- Body of a two-handed radio controller for pupils from ten up: it carries four circuit boards in front and a battery holder behind. No wider than 160 mm, and light.
- Datum: midway between the grips, level with their lower ends; y up, z toward the user, front of the grips z 0; mm.
- Boards are 1.6 thick, undersides at z 3:
  - two stick boards 25.5 x 21.5 at (±43.7, 53.8), 2.5 screws just outside their edges at (±41.6, 41.55) and (±41.6, 66.05)
  - switch board 31 x 14 at (0, 64.5), one 2.5 screw at (0, 73)
  - transmitter 33 x 31 at (0, 40.3), 2 mm screws at (±13, 27.55)
- Solder pins and sockets stand out behind. Plugs enter at the stick boards' outer edges and the transmitter's lower edge.
- Battery holder: rear face z -3.6, 2.5 screws at (±20.3, 33.2) and (±20.3, 72.6).
- A thumb presses a stick with about 10 N.
- 200 a year.

A closed case would need two halves and more material. An open PLA honeycomb is one piece that prints flat, with the board seats upward. Its ribs are 1.2 mm wide and 3.6 mm deep inside a 1.5 mm rim, and the outline is about 142 mm wide.

Each board lies in a seat on a 1 mm ledge, with a window behind it for pins and sockets. A thumb's 10 N on some 75 mm² of ledge is about 0.13 MPa. The seats are 1.4 mm deep, so a board stands 0.2 mm proud and the heads of the edge screws clamp it. The switch board has only one screw, so its lower edge slides under two lips.

The rims are cut away where plugs enter. Round lugs take the edge screws and the battery holder's screws. The transmitter has screws at its lower edge only; its upper edge just lies in the seat.

CAD program (FreeCAD, mm):

```python
"""Gamepad frame."""

import math
import FreeCAD as App
import Part
from FreeCAD import Vector

FIT = 0.25  # a side, round bought parts
LAYER = 0.2
SMALL_PILOT = 1.6
MEDIUM_PILOT = 2
MEDIUM_CLEAR = 3
BOSS_D = 6.5
BOARD_T = 1.6
BOARD_CORNER = 1
SH = dict(ways=3, pitch=1, width=5, front=2.6, back=1.7, height=2.9, mouth=(3.8, 1.9), depth=3, grip=2, tail=0.9, plug=(4, 2.8))  # JST SH
PH = dict(ways=2, pitch=2, width=7.9, front=4.4, back=1.6, height=5.5, mouth=(5.8, 4.2), depth=4.6, grip=2.2, tail=2.6, plug=(5.8, 4.5))  # JST PH
SWITCH_L = 12.7
SWITCH_BOARD, SWITCH_PLACE = (31, 14), (0, -0.5, 90)
STICK_BOARD = (25.5, 21.5)
STICK_OFFSET = 2.1
TWIN_SOCKETS, SINGLE_SOCKETS = [(-9.4, 3.5, -90), (-9.4, -3.5, -90)], [(9.4, 0, 90)]
TRANSMITTER = (33, 31)
TRANSMITTER_HOLES = [(x, y) for y in (-12.75, 12.75) for x in (-13, 13)]
SEAT_RIM, SEAT_LEDGE, SEAT_SCREW_OUT, LUG_D = 1.3, 1, 1.5, 7
SEAT_DEPTH = BOARD_T - LAYER  # a board stands proud, so that the screws' heads clamp it
LIP, LIP_L, LIP_H, LIP_X = 0.9, 7, 1.4, 10  # over the switch board's lower edge
FRAME_RIM, FRAME_RIB = 1.5, 1.2
FRAME_T, SEAT_TOP = 3.6, 4.6  # thickness of the honeycomb, and z of the boards' front faces
SEAT_FLOOR = SEAT_TOP - BOARD_T
FRAME_HALF = [(27, 76.5, 1.6), (29, 82, 2.5), (40.5, 84.5, 30), (52.3, 81.5, 3), (53.3, 72.5, 2), (61.8, 65.5, 12), (71.8, 11.5, 14),
              (57, -4, 12.5), (44.5, 5, 8), (31.6, 21.8, 1.6), (20, 17, 14), (8, 24.5, 2)]  # x, y, corner radius
CELL_STEP, CELL_ROW = 16, 14.7
STICK_BOARD_X, STICK_BOARD_Y, SWITCH_BOARD_Y, TRANSMITTER_Y = 43.7, 53.8, 64.5, 40.3
STICK_X = STICK_BOARD_X - STICK_OFFSET
STICK_SCREWS = [(side * STICK_X, STICK_BOARD_Y + way * (STICK_BOARD[1] / 2 + SEAT_SCREW_OUT)) for side in (-1, 1) for way in (-1, 1)]
SWITCH_SCREW_Y = SWITCH_BOARD[1] / 2 + SEAT_SCREW_OUT
PACK_POSTS = [(x, y) for y in (33.2, 72.6) for x in (-20.3, 20.3)]


def rounded_polygon(corners):
    """Face in XY with the corners (x, y, radius)."""
    arcs = []
    for i, (x, y, radius) in enumerate(corners):
        corner = Vector(x, y, 0)
        following = corners[(i + 1) % len(corners)]
        before = (Vector(corners[i - 1][0], corners[i - 1][1], 0) - corner).normalize()
        after = (Vector(following[0], following[1], 0) - corner).normalize()
        half = before.getAngle(after) / 2
        reach = radius / math.tan(half)
        middle = corner + (before + after).normalize() * (radius / math.sin(half) - radius)
        arcs.append((corner + before * reach, middle, corner + after * reach))
    edges = []
    for i, arc in enumerate(arcs):
        edges.append(Part.LineSegment(arcs[i - 1][2], arc[0]).toShape())
        edges.append(Part.Arc(*arc).toShape())
    return Part.Face(Part.Wire(edges))


def rounded_block(at, width, height, radius, z, thickness):
    """Block with round upright edges, centred on a point, from z upwards."""
    x, y = at
    face = rounded_polygon([(x + i * width / 2, y + j * height / 2, radius) for i, j in ((-1, -1), (1, -1), (1, 1), (-1, 1))])
    face.translate(Vector(0, 0, z))
    return face.extrude(Vector(0, 0, thickness))


def hole(at, diameter):
    """Cutter for a hole right through the frame."""
    return Part.makeCylinder(diameter / 2, 4 * SEAT_TOP, Vector(at[0], at[1], -2 * SEAT_TOP))


def switch_lips(board):
    """Two lips under which a switch's board slides with its lower edge, from the middle of the board's underside."""
    edge, under = -board[1] / 2 - FIT, BOARD_T + 0.1 - FIT
    profile = [(edge - 1.2, 0), (edge, 0), (edge, under), (edge + LIP, under + LIP), (edge + LIP, BOARD_T + LIP_H), (edge - 1.2, BOARD_T + LIP_H)]
    lips = []
    for x in (-LIP_X, LIP_X):
        points = [Vector(x - LIP_L / 2, y, z) for y, z in profile]
        lips.append(Part.Face(Part.makePolygon(points + points[:1])).extrude(Vector(LIP_L, 0, 0)))
    return lips


def gamepad_outline():
    corners = [(-x, y, r) for x, y, r in FRAME_HALF] + FRAME_HALF[::-1]
    return rounded_polygon(corners)


seats = [((-STICK_BOARD_X, STICK_BOARD_Y), STICK_BOARD), ((STICK_BOARD_X, STICK_BOARD_Y), STICK_BOARD), ((0, SWITCH_BOARD_Y), SWITCH_BOARD), ((0, TRANSMITTER_Y), TRANSMITTER)]
seat_screws = [*STICK_SCREWS, (0, SWITCH_BOARD_Y + SWITCH_SCREW_Y)]
board_screws = [(x, y + TRANSMITTER_Y) for x, y in TRANSMITTER_HOLES[:2]]
row = CELL_STEP * 2 / math.sqrt(3)
outline = gamepad_outline()
pockets = [*seats[:2], ((0, SWITCH_BOARD_Y + LIP / 2), (SWITCH_BOARD[0], SWITCH_BOARD[1] + LIP)), seats[3]]  # the switch board slides under its lips

raised_t = FRAME_T + SEAT_FLOOR + SEAT_DEPTH
raised = [rounded_block(at, width + 2 * (FIT + SEAT_RIM), height + 2 * (FIT + SEAT_RIM), 2, -FRAME_T, raised_t) for at, (width, height) in pockets]
raised += [Part.makeCylinder(LUG_D / 2, raised_t, Vector(x, y, -FRAME_T)) for x, y in seat_screws + PACK_POSTS]
raised = raised[0].multiFuse(raised[1:]).removeSplitter()

down = Vector(0, 0, -FRAME_T)
cell_radius = (row - FRAME_RIB) / 2 / math.cos(math.pi / 6)
cells = []
for i in range(-4, 5):
    for k in range(-1, 5):
        x, y = CELL_STEP * i, CELL_ROW + row * (k + (0 if i % 2 else 0.5))
        points = [Vector(x + cell_radius * math.cos(n * math.pi / 3), y + cell_radius * math.sin(n * math.pi / 3), 0) for n in range(6)]
        cells.append(Part.Face(Part.makePolygon(points + points[:1])).extrude(down))
inside = outline.makeOffset2D(-FRAME_RIM).extrude(down)
openings = []
for cell in cells:
    openings += [piece for piece in cell.common(inside).cut(raised).Solids if piece.Volume > 3 * FRAME_T]

frame = outline.extrude(down).cut(openings)
frame = frame.fuse(raised).removeSplitter()
frame = frame.cut([rounded_block(at, width + 2 * FIT, height + 2 * FIT, BOARD_CORNER, SEAT_FLOOR, BOARD_T) for at, (width, height) in pockets])

# windows behind the boards
window_t = FRAME_T + SEAT_FLOOR
windows = [rounded_block(at, width - 2 * SEAT_LEDGE, height - 2 * SEAT_LEDGE, BOARD_CORNER, -FRAME_T, window_t) for at, (width, height) in seats]
bosses = [Part.makeCylinder(BOSS_D / 2, window_t, Vector(x, y, -FRAME_T)) for x, y in board_screws]
windows = [window.cut(bosses) for window in windows]
windows.append(Part.makeBox(4, SWITCH_L, window_t, Vector(-2, SWITCH_BOARD_Y + SWITCH_PLACE[1] - SWITCH_L / 2, -FRAME_T)))
for window in windows:
    frame = frame.cut(window)

lips = [lip.translated(Vector(0, SWITCH_BOARD_Y, SEAT_FLOOR)) for lip in switch_lips(SWITCH_BOARD)]
frame = frame.multiFuse(lips).removeSplitter()

# Gaps in the rims for the plugs behind the boards
gap = PH["width"] + 2
cutters = [Part.makeBox(gap, 10, 2 * SEAT_TOP + 1, Vector(-gap / 2, TRANSMITTER_Y - TRANSMITTER[1] / 2 - 5, -SEAT_TOP - 0.5))]
for side, sockets in ((-1, TWIN_SOCKETS), (1, SINGLE_SOCKETS)):
    x = side * (STICK_BOARD_X + STICK_BOARD[0] / 2 + 1)
    gap = 2 * sockets[0][1] + SH["width"] + 1.6
    cutters.append(Part.makeBox(7, gap, SEAT_TOP + FRAME_T, Vector(x - 3.5, STICK_BOARD_Y - gap / 2, SEAT_FLOOR - SH["height"] - 0.4)))
for x, y in seat_screws:
    cutters.append(hole((x, y), MEDIUM_PILOT))
    cutters.append(Part.makeBox(MEDIUM_CLEAR, 2 * SEAT_SCREW_OUT, BOARD_T, Vector(x - MEDIUM_CLEAR / 2, y - SEAT_SCREW_OUT, SEAT_TOP - BOARD_T)))
cutters += [hole(at, MEDIUM_PILOT) for at in PACK_POSTS]
cutters += [hole(at, SMALL_PILOT) for at in board_screws]
for cutter in cutters:
    frame = frame.cut(cutter)

result = frame.removeSplitter()
Part.show(result)
```
